- Keeps fingertips and chips away from a ball bearing block under the edge of a moving carriage.
- Datum: the top edge of the carriage's upright front face, midway between two M4 threads. These are 68 mm apart and 11 mm below the edge.
- The carriage face is 22 mm high. It ends 49 mm from the datum on the side of the block's grease nipple and 251 mm from it on the other. A fixed wall runs along below it, its top 32 mm under the datum and its outer face flush with the carriage's.
- The block is 67 mm long with its grease nipple, centred within 1 mm of the datum and 7 mm behind the face.
- The carriage passes the wall at up to 500 mm/s and must never touch it.
- Need: 30 a year.

Between carriage and wall there is an open slot 10 mm high. A flat plate hung on the carriage's face closes most of its height in front of the block and needs no bend.

The plate is 29 mm high, so it hangs 7 mm below the carriage and leaves 3 mm of running clearance above the wall. A length of 84 mm would cover the block and nipple with 8 mm to spare at each end. That is too short to keep fingertips out: past each end the slot is still 10 mm high, and ISO 13857 asks for 80 mm between such a slot and the danger. So the plate is 164 mm long. It runs 49 mm from the datum to the carriage's end on the nipple's side, and 115 mm the other way, which is 80 mm past the block.

Round the corner, the carriage's end is open only 15 mm from the nipple. The carriage's designer is asked for a second plate there, 2 mm thick and 45 mm wide, flush with the carriage's front face. It hangs 23 mm below the carriage and is cut out to clear the wall and the block's rail by 3 mm. It must unscrew as well, from two M4 threads in the carriage's end, because the grease nipple points at it.

The carriage's other three blocks lie behind the same 10 mm slots with no plate at all, the nearest only 56 mm past this plate's end. They need guards too, and the same designer is asked for them, all 29 mm high: on this face a plate 136 mm long, from this one's end to the carriage's, and on the back face one of 300 mm, which passes under the motor lead's holder. Each of the three blocks also needs an end plate like the one above. Until all of these are fitted, fingers can still reach the blocks, and the carriage mustn't be driven with hands near it.

Laser-cut 2 mm stainless steel stays flat, resists knocks and needs no coating. The corners have a 2 mm radius and the edges are tumbled, because hands come near them. Two 4.5 mm holes match the M4 threads, and the plate comes off with two screws when the block is greased.

CAD program (CadQuery, mm):

```python
"""Guard plate, drawn lying flat: the origin is the brief's datum, x points away from the grease nipple, y up the carriage's face and z out of it."""

import cadquery as cq

CLEAR = {3: 3.4, 4: 4.5, 5: 5.5, 6: 6.6, 8: 9}
CARRIAGE_T = 22
GUARD_L = 164  # ends 80 past the block, out of a finger's reach
GUARD_END = 49  # from the datum to the carriage's end on the nipple's side
GUARD_H = 29
GUARD_T = 2
GUARD_PITCH = 68

result = (
    cq.Workplane("XY")
    .box(GUARD_L, GUARD_H, GUARD_T, centered=False)
    .translate((-GUARD_END, -GUARD_H, 0))
    .edges("|Z")
    .fillet(2)
    .copyWorkplane(cq.Workplane("XY", origin=(0, 0, GUARD_T)))
    .pushPoints([(s * GUARD_PITCH / 2, -CARRIAGE_T / 2) for s in (-1, 1)])
    .hole(CLEAR[4], GUARD_T)
)
```
